- The right half of a drone's wing centre: joins the wing to the body and carries a motor nacelle.
- Datum: x outboard from the centre plane, y aft from the aileron hinge line, z up from the chord plane.
- Section: chord 219 mm from y -159, 12.5 % thick, out to x 208. There the 1.1 mm outer skins begin.
- Spar: 18 mm tube at y -73, z 3.7, right through. A 6 mm tube at y -14, z 3 joins the two halves, to x 30.
- Body: saddle under the wing to x 88, M5 threads at x 74, y -115 and -28. Its leads come up at x 3 to 17, y -58 to -34. The wing sits 2.5° nose up, and its top carries on the shape of the body's back. Aft of y 3 the body itself takes the wing's place, to x 88.
- Nacelle: on top, screw pilots at x 152 and 168, y -100 and -30. Motor leads pass at x 160, y -50, in a rubber grommet for a 12 mm hole in a 1.5 mm wall.
- Aileron hinge wire: 2 mm, z 2, ends at x 200.
- Outer wing: its frame slides on the spar up to x 218. A 4 mm peg on it enters 5 mm deep at y -31, z 3. Its leads pass at y -20, z 2.
- Lift: 330 N at 5 g.
- Flies in rain. 60 a year.

So many connections in one wing section suit a single hollow print. I use PA12 with a 1.4 mm shell, thickened where something pulls.

The lift comes in through the spar and leaves by the two body bolts. A 3 mm rib runs from the front bolt's column round the spar, which pushes up against it, and on to the rear bolt's column. If it stopped just past the spar, at y -59, the 1.4 mm shell alone would have to carry half the lift over the last 23.5 mm. The leads lie 18 mm wide where they cross the rib, so they pass through a slot of 20 x 8 mm. At 5 g the strips above and below the slot, 3 mm thick and at least 7 mm high, see under 30 MPa. PA12 breaks at about 45 MPa. Each bolt passes through a 15 mm column and clamps on a seat at z 5. With 167 N of lift on a bolt, the 10 mm washer presses with only 3 MPa. Tightening counts for more: 1 N m gives an M5 bolt about 1000 N, or 18 MPa under the washer. PA12 bears that, but I allow no more.

At the outer end a shoulder 10 mm long steps in by the skin and its glue line, so the skins lie flush. The hinge wire enters a blind bore through a funnel.

Rain can get in round the nacelle. The motor leads therefore rise through a standpipe that ends at z 25, about 9 mm above the wing. The opening for the body's leads has a raised rim, and two 3 mm holes drain the floor.

The model, in CadQuery:

```python
"""Wing root right. It is drawn as the left one and mirrored, so outboard is -x in the result.

The pod is the body. Its sizes are in its own frame, y aft from the nose and z up from the belly; WING_PLACE sets the wing in it.
"""

import math
import cadquery as cq

SIDES = (1, -1)  # upper, lower
BOND = 0.15  # glue line
PLY_THIN = 3
CLEAR = 3.2
M5_CLEAR = 5.5
POD_X, POD_TOP, SHOULDER_R = 88, 236, 24
FLARE_Z, FLARE_R = 64, 20
CHINE_X, CHINE_Z, CHINE_R = 97, 18, 14
BELLY_X, BELLY_R = 35, 60
POD_Y = 323
REAR_Y = 700
BACK_TOP = 190
POD_BACK = [(POD_Y, POD_TOP), (360, 238), (401, 245), (450, 243), (520, 234), (563, 226), (600, 213), (640, 196), (666, BACK_TOP), (REAR_Y, BACK_TOP)]  # y, top
ROOT_X, KINK_X, TIP_X = 208, 608, 912
WING_PLAN = ((ROOT_X, -159, 219), (KINK_X, -139, 187), (TIP_X, -90, 118))  # plan rows: x, leading edge, chord
WING_THICKNESS, WING_CAMBER, HINGE_Z = 0.125, 0.02, 2
WING_AT, INCIDENCE = (0, 560, 216), 2.5
SADDLE_Y = (401, 563)
SKIN_T = 1.1
CORE = SKIN_T + BOND
SHELL, SHOULDER = 1.4, 10
SPAR_D = 18
SPAR_AT = (-73, 3.7)
WEB_Y = -12
PEG_D, PEG_L, PEG_AT = 4, 5, (-31, 3)  # a peg on the outer wing's frame, which keeps it from turning on the spar
WAY_Y, WAY_D = -20, 8  # cable way through the ribs
WING_BOLT_X = 74
WING_BOLT_Y = (-115, -28)
WING_BOLT_SEAT = 5
JOINER_D, JOINER_L, JOINER_AT = 6, 60, (-14, 3)
ROOT_WINDOW, COAMING = ((3, 17), (-58, -34)), -3  # the opening for the body's leads, and the height of its rim
RIB_SLOT, RIB_SLOT_Z = (20, 8), 4  # the leads pass the rib between the bolts here
ROOT_DRAINS = ((100, -95), (100, -45))
STANDPIPE, GROMMET = (20, 25), (12, 8, 1.5, 16, 2)  # round the leads to a nacelle: diameter, top; hole, bore, panel, flange and its height
HINGE_WIRE = 2
FUNNEL = 1.2
MOTOR_X = 160
NACELLE_SCREWS, NACELLE_WAY = [(x, y, seat) for x in (-8, 8) for y, seat in ((-100, 14), (-30, 8))], -50


def block(xs, ys, zs):
    centre = tuple(sum(span) / 2 for span in (xs, ys, zs))
    return cq.Workplane("XY", origin=centre).box(*(abs(b - a) for a, b in (xs, ys, zs)))


def post(d, start, end):
    axis = cq.Vector(end) - cq.Vector(start)
    return cq.Workplane(cq.Plane(origin=start, normal=axis)).circle(d / 2).extrude(axis.Length)


def corner_arcs(corners, inset=0):
    """Start, middle and end of each corner (u, v, radius) of a polygon; inset moves them in, if it runs anticlockwise."""
    arcs = []
    for before, (u, v, r), after in zip(corners[-1:] + corners[:-1], corners, corners[1:] + corners[:1]):
        p = cq.Vector(u, v)
        a, b = (p - cq.Vector(before[:2])).normalized(), (cq.Vector(after[:2]) - p).normalized()
        half = math.atan2(a.cross(b).z, a.dot(b)) / 2
        normals = [cq.Vector(-w.y, w.x) for w in (a, (a + b).normalized(), b)]
        centre = p - a * (r * math.tan(abs(half))) + normals[0] * math.copysign(r, half)
        arcs.append([centre + n * (inset - math.copysign(r, half)) for n in normals])
    return arcs


def outline(y, corners, inset=0):
    """The wire round a polygon with round corners, across the aircraft at station y."""
    arcs = corner_arcs(corners, inset)
    path = cq.Workplane("XZ", origin=(0, y, 0)).moveTo(arcs[-1][2].x, arcs[-1][2].y)
    for start, middle, end in arcs:
        path = path.lineTo(start.x, start.y).threePointArc((middle.x, middle.y), (end.x, end.y))
    return path.close().val()


def faired(rows, count):
    """Rows at even steps, on curves that pass through the given ones and never overshoot them."""
    steps = [math.hypot(b[0] - a[0], max(abs(v - u) for u, v in zip(a[1:4], b[1:4]))) for a, b in zip(rows, rows[1:])]
    rates = [[(v - u) / h for u, v in zip(a, b)] for a, b, h in zip(rows, rows[1:], steps)]
    slopes = [rates[0], *([2 * p * q / (p + q) if p * q > 0 else 0 for p, q in zip(a, b)] for a, b in zip(rates, rates[1:])), rates[-1]]
    out = []
    for i in range(count):
        s, k = i * sum(steps) / (count - 1), 0
        while k < len(steps) - 1 and s > steps[k]:
            s, k = s - steps[k], k + 1
        t, h = s / steps[k], steps[k]
        out.append([(1 + 2 * t) * (1 - t) ** 2 * a + t * (1 - t) ** 2 * h * p + t * t * (3 - 2 * t) * b + t * t * (t - 1) * h * q
                    for a, b, p, q in zip(rows[k], rows[k + 1], slopes[k], slopes[k + 1])])
    return out


def pod_corners(top):
    left = [(BELLY_X, 0, BELLY_R), (CHINE_X, CHINE_Z, CHINE_R), (POD_X, FLARE_Z, FLARE_R), (POD_X, top, SHOULDER_R)]
    return left + [(-x, z, r) for x, z, r in reversed(left)]


def pod_hull(inset=0):
    """The pod along its back; with an inset, the room inside it, which runs out past both ends."""
    rows = faired(POD_BACK, 40)
    rows[0][0] -= inset
    rows[-1][0] += inset
    return cq.Workplane(obj=cq.Solid.makeLoft([outline(y, pod_corners(top), inset) for y, top in rows]))


def foil_z(u, chord, side):
    """Height of the upper (1) or lower (-1) face at the share u of the chord: a four-digit NACA section with a blunt edge."""
    half = 5 * WING_THICKNESS * (0.2969 * u ** 0.5 - 0.126 * u - 0.3516 * u ** 2 + 0.2843 * u ** 3 - 0.1036 * u ** 4)
    camber = WING_CAMBER * (1 - ((u - 0.4) / (0.4 if u < 0.4 else 0.6)) ** 2)
    return (camber + side * half) * chord + side * 0.45 * u ** 4


def station(x):
    """x, leading edge and chord there."""
    a, b = WING_PLAN[:2] if x < KINK_X else WING_PLAN[1:]
    return tuple(u + (v - u) * (x - a[0]) / (b[0] - a[0]) for u, v in zip(a, b))


def foil_edge(row, side, inset, aft):
    x, lead, chord = row
    points = [cq.Vector(x, lead + inset, 0)]
    for k in range(1, 13):
        u = aft * (k / 12) ** 2
        z = foil_z(u, chord, side)
        inward = cq.Vector(0, (foil_z(u + 1e-5, chord, side) - z) / (1e-5 * chord), -1).normalized() * side
        points.append(cq.Vector(x, lead + u * chord, z) + inward * inset)
    ends = [cq.Vector(0, 0, side * abs(points[1].z)), (points[-1] - points[-2]) * 1.04]
    return cq.Edge.makeSpline(points, tangents=ends, parameters=list(range(13)), scale=False)


def foil_wire(row, inset=0):
    """A whole section. Inner sections stop short of the trailing edge."""
    aft = 0.86 if inset > 0 else 1
    upper, lower = (foil_edge(row, s, inset, aft) for s in SIDES)
    return cq.Wire.assembleEdges([upper, cq.Edge.makeLine(upper.endPoint(), lower.endPoint()), lower])


def panel(xs, inset=0):
    """The wing between two stations on the same side of the kink."""
    return cq.Workplane(obj=cq.Solid.makeLoft([foil_wire(station(x), inset) for x in xs], True))


def centre_panel(xs, inset=0):
    """The wing inboard of the ailerons, where its chord is constant."""
    section = foil_wire((xs[0], *WING_PLAN[0][1:]), inset)
    return cq.Workplane(obj=cq.Solid.extrudeLinear(section, [], cq.Vector(xs[1] - xs[0], 0, 0)))


WING_PLACE = cq.Location(WING_AT, (1, 0, 0), -INCIDENCE)


def make_wing_root_left():
    back = WING_PLACE.inverse
    lead = WING_PLAN[0][1]

    # the pod's back, carried on over the wing
    hump = pod_hull().intersect(block((0, POD_X - 0.5), (SADDLE_Y[0] + 0.2, SADDLE_Y[1] - 30), (226, 260)))
    hump_room = pod_hull(SHELL).intersect(
        block((3, POD_X - 22), (SADDLE_Y[0] + 0.2 + SHELL, SADDLE_Y[0] + 60), (227.5, 260))
    )

    room = (
        centre_panel((3, ROOT_X - 3), SHELL)
        .union(hump_room.val().moved(back))
        .cut(block((0, POD_X + 0.3 + SHELL), (SADDLE_Y[1] - WING_AT[1] - 3, 80), (-20, 30)))
        .cut(block((ROOT_X - 10, ROOT_X), (-6, 6), (-20, 30)))  # block for the hinge wire
        .cut(block((0, JOINER_L / 2 + 2), (JOINER_AT[0] - 5, JOINER_AT[0] + 5), (-20, 30)))
        .cut(block((WING_BOLT_X - 1.5, WING_BOLT_X + 1.5), WING_BOLT_Y, (-20, 40)))  # the spar bears on this rib, which runs from bolt to bolt
        .cut(block((0, ROOT_WINDOW[0][1] + SHELL), (ROOT_WINDOW[1][0] - SHELL, ROOT_WINDOW[1][1] + SHELL), (-20, COAMING)))
    )
    for y in WING_BOLT_Y:
        room = room.cut(post(15, (WING_BOLT_X, y, -20), (WING_BOLT_X, y, 40)))
    for x, y, _ in NACELLE_SCREWS:
        room = room.cut(post(10, (MOTOR_X + x, y, -20), (MOTOR_X + x, y, 40)))

    # the skins lie on it
    shoulder = (
        panel((ROOT_X - 1, ROOT_X + SHOULDER), CORE + 0.02)
        .cut(block((ROOT_X - 5, ROOT_X + SHOULDER + 5), (WEB_Y + PLY_THIN, 80), (-40, 40)))
        .cut(block((ROOT_X, ROOT_X + SHOULDER), (lead + 25, SPAR_AT[0] - 14), (-5, 10)))
    )

    # fillet at the leading edge
    fillet = cq.Solid.makeLoft([
        cq.Workplane("YZ", origin=(x, lead + aft, 0.5)).ellipse(a, b).val()
        for x, aft, a, b in ((POD_X + 0.3, 7, 18, 6), (POD_X + 34, 9, 7, 3.5))
    ])

    rib_slot = (
        cq.Workplane("YZ", origin=(WING_BOLT_X - 2, sum(ROOT_WINDOW[1]) / 2, RIB_SLOT_Z))
        .slot2D(*RIB_SLOT)
        .extrude(4)
    )
    funnel = cq.Solid.makeCone(
        HINGE_WIRE / 2 + 0.1 + FUNNEL, HINGE_WIRE / 2 + 0.1, FUNNEL,
        cq.Vector(ROOT_X, 0, HINGE_Z), cq.Vector(-1, 0, 0),
    )

    root = (
        centre_panel((0, ROOT_X))
        .union(hump.val().moved(back))
        .union(fillet)
        .union(shoulder)
        .union(post(STANDPIPE[0], (MOTOR_X, NACELLE_WAY, 10), (MOTOR_X, NACELLE_WAY, STANDPIPE[1])))
        .cut(room)
        .cut(block((-1, POD_X + 0.3), (SADDLE_Y[1] - WING_AT[1] - 0.8, 80), (-20, 30)))  # the pod's back fills this notch
        .cut(block((-1, POD_X + 0.3), (lead - 5, lead + 0.5), (-20, 3)))
        .cut(block(*ROOT_WINDOW, (-20, 0)))
        .cut(rib_slot)
        .cut(post(SPAR_D + 0.2, (-1, *SPAR_AT), (ROOT_X + SHOULDER + 1, *SPAR_AT)))
        .cut(post(JOINER_D + 0.2, (-1, *JOINER_AT), (JOINER_L / 2 + 3, *JOINER_AT)))
        .cut(post(HINGE_WIRE + 0.2, (ROOT_X - 8.2, 0, HINGE_Z), (ROOT_X + 1, 0, HINGE_Z)))
        .cut(post(WAY_D, (ROOT_X - 4, WAY_Y, HINGE_Z), (ROOT_X + SHOULDER + 1, WAY_Y, HINGE_Z)))
        .cut(funnel)
        .cut(post(PEG_D + 0.2, (ROOT_X + SHOULDER - PEG_L - 0.5, *PEG_AT), (ROOT_X + SHOULDER + 1, *PEG_AT)))
        .cut(post(GROMMET[3] + 1, (MOTOR_X, NACELLE_WAY, 5), (MOTOR_X, NACELLE_WAY, STANDPIPE[1] - GROMMET[2])))
        .cut(post(GROMMET[0], (MOTOR_X, NACELLE_WAY, 5), (MOTOR_X, NACELLE_WAY, STANDPIPE[1])))
    )
    for x, y in ROOT_DRAINS:
        root = root.cut(post(3, (x, y, -20), (x, y, 0)))
    for y in WING_BOLT_Y:
        root = root.cut(post(M5_CLEAR, (WING_BOLT_X, y, -20), (WING_BOLT_X, y, 40)))
        root = root.cut(post(10.6, (WING_BOLT_X, y, WING_BOLT_SEAT), (WING_BOLT_X, y, 40)))
    for x, y, seat in NACELLE_SCREWS:
        root = root.cut(post(CLEAR, (MOTOR_X + x, y, -20), (MOTOR_X + x, y, 40)))
        root = root.cut(post(6.4, (MOTOR_X + x, y, -20), (MOTOR_X + x, y, seat)))
    return root


part = make_wing_root_left()

result = part.mirror("YZ")
```
